A data jack's rear shell has two hinged halves, squeezed shut by hand. Design the upper one. Datum: centre of the port's face; x sideways, y rearward, z up, in mm.

- Hinge bores 1.7 at y 14.2, z 7.7, |x| 5.55 to 6.3, cast open upward and staked shut over the pins.
- Shut, it pushes a wire holder, 10.9 × 14.6, to y 24.95 with 130 N; fingers press with 100 N.
- The lower half meets it at z 0. Two sprung hooks, |x| 4.6 to 5.95, underside z 3.0, stand 0.55 behind that half's rear wall at y 29.2. They must lock, and be released from behind.
- A lever at y 31.5 to 34.9 clips on at x −6.3, z −0.7: eye 1.7, mouth 1.45. Its outward teeth, radius 12.75 to 13.2, need a catch 8° above the pin's level.
- A saddle rising to z −0.95 must squeeze 5 mm cable by 0.4; 8.5 mm cable must pass.
- Bonds the braid; takes a 2.8 push-on earth lead.
- On each side a shield spring's finger, z 2.4 to 3.6, presses outward on it at y 17.3; free, the finger reaches |x| 6.85.
- 500,000 yearly, dry rooms.

One casting does all of this: zinc, nickel plated, drawn off its core upward. A front slide forms the ledges and a rear slide the windows. The sides are 0.75 mm thick and the roof 0.9 mm.

Two cast pins, 1.6 mm across, form the hinge. An inner wall 0.9 mm thick at y 25 pushes the wire holder. Its lower edge is a slanted scarf that bears on the other half, so the ledges can't slide off the hooks. The ledges sit 0.08 mm below the hooks' undersides, and two windows of 1.3 × 2.35 mm let tweezers press the tongues in.

An arch 0.75 mm thick stands behind the rear wall and leaves 3.85 mm for the 3.4 mm lever. The lever's pin spans this gap and has flats 1.5 mm apart, so the eye snaps on sideways. A bar on the other side has a lip shaped like the gap between two teeth.

The jaw at z 3.6 leaves 4.55 mm above the raised saddle. The earth tab is 2.8 × 0.8 mm, to suit a 2.8 push-on terminal. A tab 2.6 mm wide would be 0.2 mm too narrow, and the terminal would sit loose.

The part in FreeCAD (millimetres):

```python
"""Upper wing."""

import FreeCAD as App
import Part
from FreeCAD import Vector
from math import cos, radians, sin, tan

width = 14.5
height = 18.4
depth = 35.9
side = width / 2
top = height / 2
edge_r, corner_r, draft, gap = 0.4, 0.3, 0.6, 0.1
slope = tan(radians(draft))
housing_end = 18.45
wing_wall = 0.75
wing_roof = 0.9
roof_edge = 18.85
scoop_r = 45
lobe_y, lobe_z, step_y, step_z = 12.4, 6.3, 16.1, 2.9
seam_end, lower_end, upper_end, leg_x, leg_z = 27.6, 29.2, 31.3, 4.7, -7
inside, leg_y = side - wing_wall, lower_end + gap
pivot_y, pivot_z, pivot_d, pivot_x = 14.2, 7.7, 1.6, 5.65
pusher_y, pusher_t, cable_r = 25, 0.9, 4.6
scarf = 0.42
grip_y, grip_pitch, grip_w, grip_l, grip_flare, grip_depth, grips = 21.2, 1.5, 0.8, 7.8, 0.4, 0.15, 6
release_x, release_w, release_z, release_h = 5.8, 1.3, -4.15, 2.35
hook_x = 5.95
hook_z = 3
hook_h = 1.3
hook_out = 0.55
hook_play = 0.08
arch_x, arch_t, arch_top, arch_r, bore_r, bore_z = 7.45, 0.75, 5.3, 4.9, 3.7, 1
arch_y = depth - arch_t
tab_x, tab_w, tab_z, tab_t, neck_w, bar_z = -1.1, 2.8, 6.5, 0.8, 5.2, 0.1
jaw_z, jaw_l = 3.6, 2.2
pin_x, pin_z, pin_d = -6.3, -0.7, 1.6
root_r = 12.75
tooth_r = 13.2
tooth_at = 8
lip_at = 1.1
pin_flats = 1.5


def front(face, y, length):
    """A face (x, z) at y, extruded towards the port."""
    face = face.rotated(Vector(), Vector(1, 0, 0), 90).translated(Vector(0, y, 0))
    return face.extrude(Vector(0, -length, 0))


def outline(*corners):
    """A face from its corners, (u, v) or (u, v, radius)."""
    points = [Vector(c[0], c[1], 0) for c in corners]
    bends = []
    for i, (u, v, *radius) in enumerate(corners):
        corner = start = end = points[i]
        arc = []
        if radius:
            r = radius[0]
            back = (points[i - 1] - corner).normalize()
            ahead = (points[(i + 1) % len(points)] - corner).normalize()
            half = back.getAngle(ahead) / 2
            start = corner + back * (r / tan(half))
            end = corner + ahead * (r / tan(half))
            middle = corner + (back + ahead).normalize() * (r / sin(half) - r)
            arc = [Part.Arc(start, middle, end).toShape()]
        bends.append((start, arc, end))
    edges = []
    for i, (start, arc, end) in enumerate(bends):
        edges += [Part.LineSegment(bends[i - 1][2], start).toShape()] + arc
    return Part.Face(Part.Wire(edges))


def span(u0, u1, v0, v1):
    """A rectangle between two pairs of edges."""
    return outline((u0, v0), (u1, v0), (u1, v1), (u0, v1))


def polar(r, angle, centre=(0, 0)):
    return centre[0] + r * cos(radians(angle)), centre[1] + r * sin(radians(angle))


def sideways(face, x, length):
    """A face (y, z) at x, extruded along x."""
    face = face.rotated(Vector(), Vector(1, 1, 1), 120).translated(Vector(x, 0, 0))
    return face.extrude(Vector(length, 0, 0))


def across(face, reach):
    """A face (y, z) extruded to the same reach on both sides of the middle."""
    return sideways(face, -reach, 2 * reach)


def drafted(z, x0, x1, y0, y1, length, to_size=0):
    """A rectangle extruded up from z with draft; it has its own size at to_size along the way."""
    grow = to_size * slope
    shrink = (length - to_size) * slope
    # a wedge narrows along its y, so it is drawn lying down
    wedge = Part.makeWedge(
        x0 - grow, z, -y1 - grow, -y1 + shrink, x0 + shrink,
        x1 + grow, z + length, -y0 + grow, -y0 - shrink, x1 - shrink,
    )
    return wedge.rotated(Vector(), Vector(1, 0, 0), 90)


def wing(end, rear_wall, seam, lap):
    """What both wings share, drawn as the upper one: shell, grip ribs, pusher wall and pivot pins."""
    shell = drafted(0, -side, side, 0, end, top)
    rounded = [e for e in shell.Edges if e.CenterOfMass.y > 1 and e.CenterOfMass.z > 1]
    shell = shell.makeFillet(edge_r, rounded)
    shell = shell.fuse(shell.mirror(Vector(), Vector(0, 0, 1)))
    for y, z in ((end - rear_wall, top - wing_roof), (roof_edge, height)):  # hollow, and the gap between the lobes
        hollow = drafted(-height, -inside, inside, -1, y, height + z, height)
        shell = shell.cut(hollow.makeFillet(corner_r, hollow.Edges))
    profile = outline((end + 1, top), (lobe_y, top, 1.5), (lobe_y, lobe_z, 1), (step_y, step_z), (step_y, gap / 2), *seam)
    shell = shell.common(across(profile, width))
    for s in (-1, 1):  # lead-in for the shield springs' fingers
        lead_in = outline((s * (inside - gap), 0), (s * (inside + 0.45), 0), (s * (inside - gap), 1.1))
        shell = shell.cut(front(lead_in, housing_end, housing_end - step_y))

    # sunk field with grip ribs
    start, flare = grip_y - grip_pitch / 2 - 0.2, grip_flare * 1.5
    field = outline(
        (-grip_l / 2 - 1.2, start),
        (grip_l / 2 + 1.2, start),
        (grip_l / 2 + 1.2 + flare, end),
        (-grip_l / 2 - 1.2 - flare, end),
    )
    field = field.translated(Vector(0, 0, top)).extrude(Vector(0, 0, -grip_depth))
    for i in range(grips if end == upper_end else grips - 1):
        x, y = (grip_l + i * grip_flare) / 2, grip_y + i * grip_pitch
        rib = outline(
            (-x, y - grip_w / 2, 0.2),
            (x, y - grip_w / 2, 0.2),
            (x, y + grip_w / 2, 0.2),
            (-x, y + grip_w / 2, 0.2),
        )
        field = field.cut(rib.translated(Vector(0, 0, top)).extrude(Vector(0, 0, -grip_depth)))
    shell = shell.cut(field)

    # the wall that pushes the wire manager home; the two meet in a scarf, so the wings can't slide off the hooks
    z, lean = top - wing_roof / 2, top * slope
    section = outline((pusher_y + lean, gap / 2 - lap), (pusher_y + pusher_t - lean, gap / 2 + lap), (pusher_y + pusher_t, z), (pusher_y, z))
    pusher = across(section, inside + wing_wall / 3)
    pusher = pusher.cut(Part.makeCylinder(cable_r, end, Vector(0, end, 0), Vector(0, -1, 0)))
    for s in (-1, 1):
        corner = span(s * (inside - 0.15), s * side, -1, gap / 2)
        pusher = pusher.cut(front(corner, end, end))

    # pins
    pivot = Part.makeCylinder(pivot_d / 2, inside - pivot_x, Vector(pivot_x, pivot_y, pivot_z), Vector(1, 0, 0))
    return shell.fuse(pusher).fuse(pivot).fuse(pivot.mirror(Vector(), Vector(1, 0, 0)))


def cable_arch():
    """The round-topped opening in the upper wing's rear, and the space between its legs."""
    x, z = polar(bore_r, 25)
    left, right = Vector(-x, bore_z + z, 0), Vector(x, bore_z + z, 0)
    crown = Part.Arc(left, Vector(0, bore_z + bore_r, 0), right).toShape()
    legs = Part.makePolygon([
        right,
        Vector(leg_x, pin_z / 2, 0),
        Vector(leg_x + gap, -top, 0),
        Vector(-leg_x - gap, -top, 0),
        Vector(-leg_x, pin_z / 2, 0),
        left,
    ])
    return front(Part.Face(Part.Wire([crown] + legs.Edges)), leg_y - 0.5, -depth)


def release_windows():
    return [span(x - release_w / 2, x + release_w / 2, release_z, release_z + release_h) for x in (-release_x, release_x)]


def hook_pockets():
    return [span(s * (cable_r - 0.3), s * (hook_x + gap), hook_z - hook_play, hook_z + hook_h + 0.2) for s in (-1, 1)]


def ratchet_bar():
    """The bar's lip has the shape of the gap between two teeth."""
    lip = [(tooth_r + 0.08, -3.3), (root_r + 0.05, -0.4), (root_r + 0.05, lip_at), (tooth_r + 0.08, -0.3)]
    lip = [polar(r, tooth_at + a, (pin_x, pin_z)) for r, a in lip]
    return outline(*lip, (lip[0][0] + gap, bar_z + 1.5), (arch_x, bar_z + 1.5), (arch_x, bar_z), (lip[0][0] + gap / 2, bar_z))


def clamp_pin(y):
    """The clamp's round pin, from within the rear wall to y."""
    start = upper_end - 0.8
    return Part.makeCylinder(pin_d / 2, y - start, Vector(pin_x, start, pin_z), Vector(0, 1, 0))


seam = [(seam_end + gap, gap / 2), (leg_y, seam_end - lower_end + gap / 2), (leg_y + gap, leg_z, 0.5), (upper_end + 1, leg_z)]
neck = tab_x - neck_w / 2, tab_x + neck_w / 2
upper = wing(upper_end, upper_end - leg_y, seam, scarf)

# thumb scoop in the rear edge
scoop = Part.makeCylinder(scoop_r, 6, Vector(0, scoop_r - 0.7, -3))
scoop = scoop.rotated(Vector(), Vector(1, 0, 0), 45).translated(Vector(0, upper_end, top))
upper = upper.cut(scoop)

# the clamp's eye clips on over two flats
flats = Part.makeBox(2 * pin_d, depth, pin_flats, Vector(pin_x - pin_d, 0, pin_z - pin_flats / 2))
upper = upper.fuse(clamp_pin(arch_y + 0.3).common(flats))

# arch, tied to the rear wall by a neck, the ratchet bar and the clamp's pin
crest = arch_top + 0.2
arch_l = depth - upper_end + 0.8
arch_face = outline((gap - side, pin_z), (arch_x, pin_z), (arch_x - gap / 2, crest, arch_r), (2 * gap - side, crest, arch_r))
neck_top = outline((neck[0], arch_top), (neck[1], arch_top), (neck[1] + 0.6, crest + gap), (neck[0] - 0.6, crest + gap))
arch = front(arch_face, depth, arch_l).cut(front(neck_top, depth, arch_l)).fuse(clamp_pin(depth))
lean = (top - pin_z) * slope
inner = outline((leg_y, -top), (arch_y, -top), (arch_y, pin_z), (arch_y + lean, top), (leg_y, top))
outer = outline((depth, pin_z), (depth + 1, pin_z), (depth + 1, top), (depth - lean, top))
space = across(inner, width)
space = space.cut(front(span(*neck, arch_top - 2, top), arch_y + 0.3, arch_y))
space = space.cut(front(ratchet_bar(), arch_y + 0.3, arch_y))
upper = upper.fuse(arch.cut(space).cut(across(outer, width)))

# earth tab on its rib, in a shallow recess
upper = upper.cut(front(span(*neck, arch_top + gap, tab_z + tab_t), upper_end - 0.2, -1))
left, right = tab_x - tab_w / 2, tab_x + tab_w / 2
tab = outline((left, leg_y + 1), (right, leg_y + 1), (right, depth + 0.3, 0.7), (left, depth + 0.3, 0.7))
upper = upper.fuse(tab.translated(Vector(0, 0, tab_z)).extrude(Vector(0, 0, tab_t)))
tab_rib = span(tab_x - 0.3, tab_x + 0.3, arch_top, tab_z)
upper = upper.fuse(front(tab_rib, leg_y + 1, leg_y + 1 - arch_y))

upper = upper.cut(cable_arch())
# the hooks' tongues are pressed in through these to open the wings
for window in release_windows():
    upper = upper.cut(front(window, leg_y - 0.5, -depth))

# jaw under the neck, which bites on the braid
jaw = outline(
    (upper_end - 0.3, arch_top - 0.3),
    (upper_end + 0.2, jaw_z, 0.4),
    (upper_end + jaw_l - 0.2, jaw_z, 0.4),
    (upper_end + jaw_l + 0.3, arch_top - 0.3),
)
upper = upper.fuse(sideways(jaw, neck[1], 0.5 - neck_w))

# groove and ramp for the hooks
ledge, floor = hook_z - hook_play, leg_y + hook_out + gap / 2
ramp = ledge - 1.6
upper = upper.cut(drafted(-top, -hook_x - gap, hook_x + gap, leg_y - 0.5, floor, top + ramp, top + ramp))
ramp_face = outline((leg_y - 0.5, ramp), (floor, ramp), (leg_y, ledge - 0.3), (leg_y - 0.5, ledge - 0.3))
upper = upper.cut(across(ramp_face, hook_x + gap))

# ledges, cored through the pusher wall; a web beside each keeps the wire manager's track unbroken
for pocket in hook_pockets():
    upper = upper.cut(front(pocket, floor, floor - pusher_y))

result = upper.removeSplitter()
Part.show(result)
```
